At each end of a pool-cleaning robot, a strip has to close the gap between chassis and shell above the brush roller, so that the pump draws no unfiltered water there. Measured from the robot's centre and the floor, the roller is 92 mm across on an axis at x 166, z 46, and the tracks begin at y ±165. The chassis wall stands at x 117, with three bosses for 4.2 mm screws at x 124, y 0 and ±110, their faces at z 98. The shell's end rim comes down to z 101 near x 179; its side walls, with inner faces at y ±161, hang lower as far as x 146. Suction above the strip is taken as 1 kPa, about 21 N in all, in chlorinated water and sun. We need 40,000 a year.

The strip is a flat plate with edges, and it lies in the sun, so I mould it in ASA. It is 3 mm thick: it sits on the bosses at z 98, and its top at z 101 meets the shell's rim. Suction lifts it against that rim, which helps it to seal.

It runs from x 117.3, 0.3 mm off the chassis, to x 183. Up to x 146.5 it is 320.8 mm wide, to pass between the shell's side walls, and beyond them it widens to 328 mm. A lip along the outer edge reaches down to z 91 and stays about 1.5 mm off the roller. Cheeks at both ends screen the roller from the tracks and end about 1 mm short of them.

Six ribs on top, up to 12 mm high, stiffen the plate outward from the screws and slope down under the shell. The three holes are 4.6 mm.

The model, in CadQuery:

```python
"""Guard strip."""

import cadquery as cq

TUB_X = 118
SILL_Y = 160.4
GUARD_Z, GUARD_IN, GUARD_X, GUARD_Y, GUARD_T = 101, 117.3, 183, 164, 3
GUARD_SCREW_X = 124
GUARD_SCREWS = (-110, 0, 110)
GUARD_RIBS = (-137, -82, -28, 28, 82, 137)
SHELL_STEP = 145
SIDE = "XZ"  # x along the robot, y up, z out of the near side


def prism(x0, x1, y0, y1, z0, z1, draft):
    """A rectangle extruded from z0 to z1, growing smaller by the draft."""
    plane = cq.Plane(origin=((x0 + x1) / 2, (y0 + y1) / 2, z0), xDir=(1, 0, 0), normal=(0, 0, z1 - z0))
    return cq.Workplane(plane).rect(abs(x1 - x0), abs(y1 - y0)).extrude(abs(z1 - z0), taper=draft)


plan = [
    (GUARD_IN, -SILL_Y),
    (SHELL_STEP + 1.5, -SILL_Y),
    (SHELL_STEP + 1.5, -GUARD_Y),
    (GUARD_X, -GUARD_Y),
    (GUARD_X, GUARD_Y),
    (SHELL_STEP + 1.5, GUARD_Y),
    (SHELL_STEP + 1.5, SILL_Y),
    (GUARD_IN, SILL_Y),
]
guard = (
    cq.Workplane("XY", origin=(0, 0, GUARD_Z - GUARD_T))
    .polyline(plan)
    .close()
    .extrude(GUARD_T)
    .edges("|Z")
    .edges(">X")
    .fillet(3)
)
guard = guard.union(prism(GUARD_X - 2, GUARD_X, -GUARD_Y + 2, GUARD_Y - 2, GUARD_Z - 1, GUARD_Z - 10, 1))

below = cq.Workplane(SIDE).polyline([(140, 70), (190, 70), (190, 81), (140, 91)]).close().extrude(170, both=True)
for side in (1, -1):
    cheek = prism(SHELL_STEP + 1.5, GUARD_X - 0.5, side * (GUARD_Y - 2.8), side * (GUARD_Y - 0.05), GUARD_Z - 1, GUARD_Z - 20, 1)
    guard = guard.union(cheek.cut(below))

above = cq.Workplane(SIDE).polyline([(130, 114), (170, 101.5), (170, 120), (130, 120)]).close().extrude(170, both=True)
for y in GUARD_RIBS:  # ribs
    rib = prism(TUB_X + 1, 168, y - 1, y + 1, GUARD_Z - 1, GUARD_Z + 12, 1)
    guard = guard.union(rib.cut(above))

screws = (
    cq.Workplane("XY", origin=(0, 0, GUARD_Z - 4))
    .pushPoints([(GUARD_SCREW_X, y) for y in GUARD_SCREWS])
    .circle(4.6 / 2)
    .extrude(5)
)
guard = guard.cut(screws)

result = guard
```
